Turning head of a boat seat pedestal, 15,000 a year. Heights are from the top of the plastic liner's lip, on which it rests.
- Liner: 76.2 mm across at the top, 1 degree per side wider downward, for 66 mm. There a floor shuts the clamp's pocket from below. A rim on it, 4.5 mm high, leaves an opening 89 mm across for the hub's foot, and 42.6 mm wide out to 56.5 mm radius for the clamp's pad. Two 3.8 mm drain holes in the floor lie 49 mm out, 10.7 mm either side of the stud's axis.
- A 62 mm stub passes up through; its retaining ring starts at +5 mm.
- Clamp: M8 stud, axis at -54.5 mm, 37 degrees to the right of straight ahead. Shoe 25 wide, 13 high, back face moving from 42 to 44.6 mm radius. Nut 13 mm square, outer face at 51.2 mm. Thrust 1,560 N.
- Two slide caps, 152 mm apart, with sockets 124.6 x 6.25 mm, 7.1 mm deep, centred at +15 mm.
- Slide lock, on the right: a bar with 6 mm notches, 12 mm pitch, top face at 0, rises 74.7 to 82.5 mm from the centreline. The slide's underside is at +6.5 mm.
- Loads: 1,785 N down; 526 N·m tilt.
- Salt spray, hosing.

Hub, clamp housing, platform and lock teeth in one piece at this volume mean die casting: A380, powder coated against salt. Mask the bore: it has only about 0.02 mm of play per side round the liner, and on the 1 degree taper a 0.06 mm coat would stop the hub some 2 mm short of the lip. Chromate the whole casting before the powder, so that the masked bore isn't left bare to the salt; that film is too thin to matter to the fit.

The hub is a closed ring about 5 mm thick and grips the liner over some 63 mm, which spreads the 526 N·m. It isn't slit for the clamp; shoe and nut sit in a pocket that opens downward, along the die's pull. Only the stud's hole and two drains are drilled.

A bowl with 4 mm walls widens from the hub to the platform. Six ribs join hub and bowl and run out level with the crown, which stays 1 mm under the retaining ring. Diagonal gussets, 6 mm thick, carry the platform's corners into the bowl.

The platform is 124 x 166 x 6 mm, so its edges fill the caps. Beneath one edge hang three lugs with 5 degree flanks, which wedge in the notches without play. A window above them lets the upper die form the top of their shelf.

Five holes drain the bowl and two the pocket's surround. Those two are drilled from below, 3.4 mm wide and 22 mm deep: cast, they would taper from 4 to 2.8 mm, which is too slender for the die's core pins.

The part in CadQuery (millimetres):

```python
"""Swivel casting. z = 0 lies 61.5 mm below the brief's datum, the top of the liner's lip; +x is straight ahead, -y right."""

import cadquery as cq
from math import radians, sqrt, tan

CAST_DRAFT = 1.5
KNOB_TURN = -37
TUBE_TOP = 243
FLANGE_H = 6
HEAD_L = 99
HEAD_Z = TUBE_TOP + FLANGE_H
STUB_D = 62
HUB_Z, HUB_R, HUB_BORE, CAST_WALL = 289, 44.3, 39.2, 4
BOWL_Z, BOWL_R, BOWL_TOP_R = 25, 55.5, 70
RING_H = 7
PAD_R = 56.5
PAD_W = 42
CUP_WALL = 2.5
HUB_FOOT = CUP_WALL + 0.3 - RING_H  # the hub goes on down inside the rim of the liner's foot
POST_TOP = HEAD_Z + HEAD_L - HUB_Z
CROWN_Z = POST_TOP + CUP_WALL + CAST_WALL
LIP_R = STUB_D / 2 + 0.8
DRAIN_D, DRAIN_R, DRAIN_Y, RIB_TURN = 3.4, 49, 10.7, 56
RIB_BLEND = 20  # the bowl's ribs run out level with the crown
SHOE_H = 13
SHOE_BACK = 42
SHOE_FREE = 2.6
EAR_W = 25
NUT_W = 13
NUT_SEAT = 51.2
STUD_HOLE = 8.5
KNOB_Z = 7
ROOF_Z = KNOB_Z + SHOE_H / 2 + 0.5
PLATE_Z = 379
PLATE_W = 178
PLATE_H = 22
PLATE_T = 3
GUTTER_H = 5
CHANNEL_H = PLATE_H - GUTTER_H - 2 * PLATE_T
DECK_L, DECK_W, DECK_T = 124, 166, 6  # the casting's platform
FRAME_L, FRAME_W, FRAME_H, GUSSET_T, GUSSET_TURN = 119, 149, 10.5, 6, 51  # the ribs under it
GLIDE_PLAY = 0.15
SOCKET_PLAY = 0.25
GLIDE_Z = PLATE_Z - PLATE_H + PLATE_T + CHANNEL_H / 2 + GLIDE_PLAY
DECK_Z = GLIDE_Z - DECK_T / 2 + 0.4 * SOCKET_PLAY - HUB_Z  # the slide caps rest on the platform
ROD_D = 6
ROD_OUT = 7.5
ROD_DOWN = 3.5
ROD_Y, ROD_Z = -PLATE_W / 2 - ROD_OUT, PLATE_Z - PLATE_H - ROD_DOWN
NOTCH_PITCH = 12
NOTCH_W = 6
NOTCH_Y = 14
LUGS, LUG_TAPER, LUG_DOWN, LUG_NOSE, RACK_L = 3, 5, 7, 2, 36  # the notches wedge on the lugs' self-locking taper
RACK_Y, RACK_TOP = ROD_Y + NOTCH_Y + 1, ROD_Z + ROD_DOWN - 0.8 - HUB_Z


def lean(height, angle):
    return height * tan(radians(angle))


def outline(*corners):
    """A face through corners (u, v); a third number rounds that corner."""
    points = [c[:2] for c in corners]
    sketch = cq.Sketch().polygon([*points, points[0]])
    for u, v, radius in (c for c in corners if len(c) == 3):
        sketch = sketch.reset().vertices(cq.selectors.NearestToPointSelector((u, v, 0))).fillet(radius)
    return sketch.reset()


def turned(*corners):
    """An outline (radius, z) revolved about the hub's axis."""
    return cq.Workplane("XZ").placeSketch(outline(*corners)).revolve(360, (0, 0, 0), (0, 1, 0))


def level(z):
    return cq.Workplane("XY", origin=(0, 0, z))


def drafted(plan, z, height, angle):
    """A prism up (or down) from plan(inset) at z, whose sides lean in by angle (out, if negative)."""
    end = plan(lean(abs(height), angle)).moved(cq.Location(cq.Vector(0, 0, height)))
    return level(z).placeSketch(plan(0), end).loft(ruled=True)


def knob_side(part):
    return part.rotate((0, 0, 0), (0, 0, 1), KNOB_TURN)


def pad_plan(inset):
    """The knob's pad"""
    radius, half = PAD_R - 0.3 - inset, PAD_W / 2 - inset
    x = sqrt(radius**2 - half**2)
    edge = (
        cq.Workplane("XY")
        .moveTo(0, -half)
        .lineTo(x, -half)
        .threePointArc((radius, 0), (x, half))
        .lineTo(0, half)
        .close()
        .val()
    )
    return cq.Sketch().face(edge).vertices(">X").fillet(5 - inset).reset()


def bore_r(z):
    return HUB_BORE - lean(z, 1)


def sump_plan(inset):
    """Cores the knob's pad out from above"""
    inner, outer, half = HUB_R - 0.2 + inset, PAD_R - CAST_WALL - inset, PAD_W / 2 - CAST_WALL - inset
    near, far = sqrt(inner**2 - half**2), sqrt(outer**2 - half**2)
    edge = (
        cq.Workplane("XY")
        .moveTo(near, -half)
        .lineTo(far, -half)
        .threePointArc((outer, 0), (far, half))
        .lineTo(near, half)
        .threePointArc((inner, 0), (near, -half))
        .close()
        .val()
    )
    return cq.Sketch().face(edge).vertices().fillet(2 - inset).reset()


def deck_plan(inset):
    """The platform, with the bowl's round rim standing out at its sides"""
    radius, x, y = BOWL_TOP_R + 2 - inset, DECK_L / 2 - inset, DECK_W / 2 - inset
    rim_y = sqrt(radius**2 - x**2)
    edge = (
        cq.Workplane("XY")
        .moveTo(x, -rim_y)
        .threePointArc((radius, 0), (x, rim_y))
        .lineTo(x, y)
        .lineTo(-x, y)
        .lineTo(-x, rim_y)
        .threePointArc((-radius, 0), (-x, -rim_y))
        .lineTo(-x, -y)
        .lineTo(x, -y)
        .close()
        .val()
    )
    inner_corners = cq.selectors.BoxSelector((-x - 1, -rim_y - 1, -1), (x + 1, rim_y + 1, 1))
    return (
        cq.Sketch()
        .face(edge)
        .vertices(inner_corners)
        .fillet(2 + inset)
        .reset()
        .vertices("<Y or >Y")
        .fillet(2 - inset)
        .reset()
    )


def bowl_drains():
    """One in each bay of the bowl but the clamp's, which drains through the sump"""
    cone = cq.Solid.makeCone(DRAIN_D / 2 + 0.6, DRAIN_D / 2 + 0.3, CAST_WALL)
    return (
        level(BOWL_Z)
        .polarArray(DRAIN_R, RIB_TURN - 30, 60, 5, fill=False)
        .eachpoint(lambda loc: cone.moved(loc), True)
    )


def sump_drains():
    """Two in the sump, drilled from below: too deep and slender for core pins"""
    hole = cq.Solid.makeCylinder(DRAIN_D / 2, ROOF_Z + CAST_WALL - HUB_FOOT)
    return knob_side(
        level(HUB_FOOT)
        .pushPoints([(DRAIN_R, DRAIN_Y), (DRAIN_R, -DRAIN_Y)])
        .eachpoint(lambda loc: hole.moved(loc), True)
    )


def rack():
    """A shelf that reaches out under the slide's edge, and the lock lugs beneath it"""
    bar, tip, shelf, back = ROD_Z - ROD_D / 2 - HUB_Z, ROD_Z - LUG_DOWN - HUB_Z, DECK_Z - FRAME_H, 3.5 - FRAME_W / 2
    root, knee = ((NOTCH_W / 2 + lean(z - bar, LUG_TAPER), z) for z in (shelf, tip + LUG_NOSE))
    half = [(knee[0] - lean(LUG_NOSE, 30), tip, 0.6), knee, root]
    lug = outline(*half, *[(-u, *rest) for u, *rest in half[::-1]])
    places = [cq.Location(cq.Vector(NOTCH_PITCH * (i - (LUGS - 1) / 2), 0, 0)) for i in range(LUGS)]
    lugs = cq.Workplane("XZ").placeSketch(*[lug.moved(place) for place in places]).extrude(DECK_W)
    bed = level(shelf).rect(2 * RACK_L, 2 * DECK_W).extrude(RACK_TOP - shelf)
    envelope = (
        cq.Workplane("XY", origin=(0, (RACK_Y + back) / 2, RACK_TOP))
        .rect(RACK_L, back - RACK_Y)
        .extrude(tip - RACK_TOP, taper=3)
    )
    return lugs.union(bed).intersect(envelope)


def rack_window():
    """A gap in the platform's edge, through which the upper die forms the rack's top"""
    height = DECK_Z + DECK_T - RACK_TOP
    spread = lean(height, 3)
    inner = 0.5 - FRAME_W / 2 + spread
    return (
        cq.Workplane("XY", origin=(0, inner - DECK_W / 2, DECK_Z + DECK_T))
        .rect(RACK_L + 2 * spread, DECK_W)
        .extrude(-height, taper=3)
    )


drilled = True

top, floor, seat = DECK_Z + DECK_T, BOWL_Z + CAST_WALL, POST_TOP + CUP_WALL
rim = BOWL_TOP_R - CAST_WALL + 1.2

ribs = (
    level(floor - 1)
    .polarArray(BOWL_R, RIB_TURN, 360, 6)
    .rect(34, CAST_WALL + 0.3)
    .extrude(top - floor, taper=CAST_DRAFT)
    .intersect(turned((0, 0), (BOWL_TOP_R, 0), (BOWL_TOP_R, top - 2), (rim - 2, top - 2), (HUB_R + 2, CROWN_Z, RIB_BLEND), (0, CROWN_Z)))
)

well = (
    turned((HUB_R - 0.5, floor, 2), (BOWL_R - 3, floor, 2), (rim, top), (0, top), (0, CROWN_Z), (HUB_R - 1.6, CROWN_Z, 3))
    .union(knob_side(drafted(sump_plan, floor + 3, ROOF_Z - BOWL_Z - 3, 2.5)))
    .cut(ribs)
)

# carry the platform's corners into the bowl
gusset = level(DECK_Z).rect(DECK_W + 18, GUSSET_T).extrude(floor - DECK_Z, taper=CAST_DRAFT)
braces = (
    gusset.rotate((0, 0, 0), (0, 0, 1), GUSSET_TURN)
    .union(gusset.rotate((0, 0, 0), (0, 0, 1), -GUSSET_TURN))
    .intersect(turned((0, floor), (BOWL_R, floor), (BOWL_TOP_R + 10, DECK_Z - FRAME_H), (DECK_W, DECK_Z - FRAME_H), (DECK_W, DECK_Z), (0, DECK_Z)))
)

# the bays between them are widest at the frame's lower edge
flare = lean(FRAME_H, 3)
bays = (
    cq.Sketch()
    .rect(FRAME_L - 9 + 2 * flare, FRAME_W - 9 + 2 * flare)
    .rect(2 * DECK_W, GUSSET_T - 0.4 - 2 * flare, angle=GUSSET_TURN, mode="s")
    .rect(2 * DECK_W, GUSSET_T - 0.4 - 2 * flare, angle=-GUSSET_TURN, mode="s")
    .reset()
    .vertices()
    .fillet(2 + flare)
    .reset()
)
frame = (
    level(DECK_Z)
    .placeSketch(cq.Sketch().rect(FRAME_L, FRAME_W).vertices().fillet(3).reset())
    .extrude(-FRAME_H, taper=CAST_DRAFT)
    .cut(level(DECK_Z - FRAME_H).placeSketch(bays).extrude(FRAME_H, taper=3))
)

# for shoe and nut
spread = lean(ROOF_Z - HUB_FOOT, 1)
shoe_x, shoe_y = SHOE_BACK + SHOE_FREE + spread, (EAR_W + 1.2) / 2
nut_x, nut_y = NUT_SEAT + spread, (NUT_W + 1.1) / 2
pocket_plan = (
    cq.Sketch()
    .polygon([
        (0, -shoe_y), (shoe_x, -shoe_y), (shoe_x, -nut_y), (nut_x, -nut_y),
        (nut_x, nut_y), (shoe_x, nut_y), (shoe_x, shoe_y), (0, shoe_y), (0, -shoe_y),
    ])
    .vertices()
    .fillet(1)
    .reset()
)
pocket = knob_side(level(HUB_FOOT).placeSketch(pocket_plan).extrude(ROOF_Z - HUB_FOOT, taper=1))

swivel = (
    turned((0, HUB_FOOT), (HUB_R, HUB_FOOT), (HUB_R + lean(BOWL_Z - HUB_FOOT, 1), BOWL_Z, 1.5), (BOWL_R, BOWL_Z, 2.5), (BOWL_TOP_R, DECK_Z, 1.5), (BOWL_TOP_R + 1.6, DECK_Z), (BOWL_TOP_R + 1.6, DECK_Z + 1), (0, DECK_Z + 1))
    .union(drafted(deck_plan, DECK_Z, DECK_T, 2))
    .union(braces.union(frame))
    .union(rack())
    .union(knob_side(drafted(pad_plan, HUB_FOOT, floor + 4 - HUB_FOOT, -1)))
    .cut(well)
    .cut(rack_window())
    .cut(bowl_drains())
    .cut(turned((0, HUB_FOOT), (bore_r(HUB_FOOT), HUB_FOOT), (bore_r(seat), seat, 0.8), (LIP_R, seat), (LIP_R - 0.3, CROWN_Z), (0, CROWN_Z)))
    .cut(pocket)
)
if drilled:
    stud_hole = cq.Workplane("YZ", origin=(NUT_SEAT - 1, 0, KNOB_Z)).circle(STUD_HOLE / 2).extrude(10)
    swivel = swivel.cut(knob_side(stud_hole)).cut(sump_drains())

result = swivel
```
